We need a second tie between the two caster head tubes of a powered wheelchair, above the main front beam, so that a caster dragged sideways can't twist its head tube on the beam. Two a year, indoors.

Heights are from the floor. The head tubes are vertical, 45 mm in diameter, with their axes 524 mm apart, and end at 360. The beam lies in the plane of those axes, with its centre at 310 and its top at 330. An upright steel plate also bolts to your part with one M8 bolt, midway between the head tubes and at 345; its front face is 15 mm behind the plane of the axes. Worst load: 800 N sideways at the floor under one caster.

The sideways load makes 800 x 310 = 248 N m about the beam. My part works 35 mm above the beam's centre, so it carries up to 7.1 kN along its length.

A round tube of 25 x 2 in S235 fits between beam and head tube ends with 2.5 mm to spare each way. Its section is 145 mm2, so 49 MPa. At the cross hole only 74 mm2 remains, and even without counting what is welded in there it sees 96 MPa, against a yield of 235.

It is sawn to 489 mm and coped at both ends to the 45 mm head tubes. Since its back must touch the plate, its axis lies 2.5 mm behind theirs, and the copes are offset by that much. The M8 bolt would crush a 2 mm wall, so the middle has a 16 mm hole for a welded sleeve that takes the clamping.

CAD program (build123d, mm):

```python
"""Front brace. It lies along Z, with X up and Y to the rear; the origin is on its axis, midway between the head tubes and 345 above the floor."""

from build123d import *

CASTER_X = 262
CASTER_Y = -560
HEAD_D = 45
WALL, BOX = 2, 30
RAIL_FRONT = CASTER_Y + BOX / 2
BRACE_D = 25
BRACE_SLEEVE_D = 16
BRACE_Y = RAIL_FRONT - BRACE_D / 2
X = Vector(1, 0, 0)
Y = Vector(0, 1, 0)
FOOT = (Align.CENTER, Align.CENTER, Align.MIN)
CUT = Mode.SUBTRACT


def pipe(d, wall=WALL, on=Plane.XY):
    with BuildSketch(on) as sketch:
        Circle(d / 2)
        Circle(d / 2 - wall, mode=CUT)
    return sketch.sketch


def boss(d, length, along, *spots, mode=Mode.ADD):
    with Locations(*[Plane(s, z_dir=along) for s in spots]):
        Cylinder(d / 2, length, align=FOOT, mode=mode)


def hole(d, depth, along, *spots):
    boss(d, depth, along, *spots, mode=CUT)


def cross_hole(d, span, along, *centres):
    hole(d, span, along, *[Vector(c) - along * span / 2 for c in centres])


with BuildPart() as part:
    extrude(pipe(BRACE_D), CASTER_X - 17.5, both=True)
    cross_hole(HEAD_D, BRACE_D, X, *[(0, CASTER_Y - BRACE_Y, z) for z in (-CASTER_X, CASTER_X)])
    cross_hole(BRACE_SLEEVE_D, BRACE_D, Y, (0, 0, 0))

result = part.part
```
